Inside a robot's square column, the 5 mm front wall carries two lift rails on its outside and needs backing at six heights, which makes 1,200 pieces a year. From the column's centre, with y toward the rails, the inner wall faces lie at x = ±185 and y = 185, their bends have an 8 mm inner radius, and the rails run at x = ±125. A carriage block can pull or push on a rail with up to 11 kN. A counterweight 280 mm wide, with its front face at y = 137, slides past in the same space and must never touch, and the column's two halves are welded together at y = 70.

The space between wall and counterweight is 48 mm, so the rib is a flat U of 6 mm S235, laser-cut and welded in on edge. Its band is 43 mm deep and stays 5 mm clear of the counterweight.

Each rail pulls 60 mm from a side wall, so the band bends with at most 11 kN × 60 mm = 660 N m. Together with an 80 mm strip of the wall it sees about 180 MPa, under the 235 at which S235 yields. Legs run back along the side walls and bring the load into them; they narrow to 15 mm and end at y = 75, short of the seam. The inner corners follow the counterweight with over 4 mm to spare and have a 10 mm radius, since the bending turns there. The outer corners are cut off by 10 mm to clear the wall's bends.

CAD program (CadQuery, mm):

```python
"""Column rib. Backs both lift rails; its corners clear the wall's bends.

Here y = 0 is the front wall's inner face, 185 mm in front of the column's centre.
"""

import cadquery as cq

HALF, WALL_R = 190, 8
WALL = 5
INSIDE = HALF - WALL
RIB_Y = 142
RIB_LEG = 75
RIB_T = 6
SLAB = (280, 210, 50)

depth, leg, corner = INSIDE - RIB_Y, INSIDE - RIB_LEG, WALL_R + 2
half = [(INSIDE - corner, 0), (INSIDE, -corner), (INSIDE, -leg), (INSIDE - 15, -leg), (SLAB[0] / 2 + 5, -depth)]
rib = (
    cq.Workplane("XY")
    .polyline(half + [(-x, y) for x, y in half[::-1]])
    .close()
    .extrude(RIB_T)
    .edges("|Z")
    .edges(cq.selectors.BoxSelector((-INSIDE, -depth - 1, -1), (INSIDE, -depth + 1, RIB_T + 1)))
    .fillet(10)
)

result = rib
```
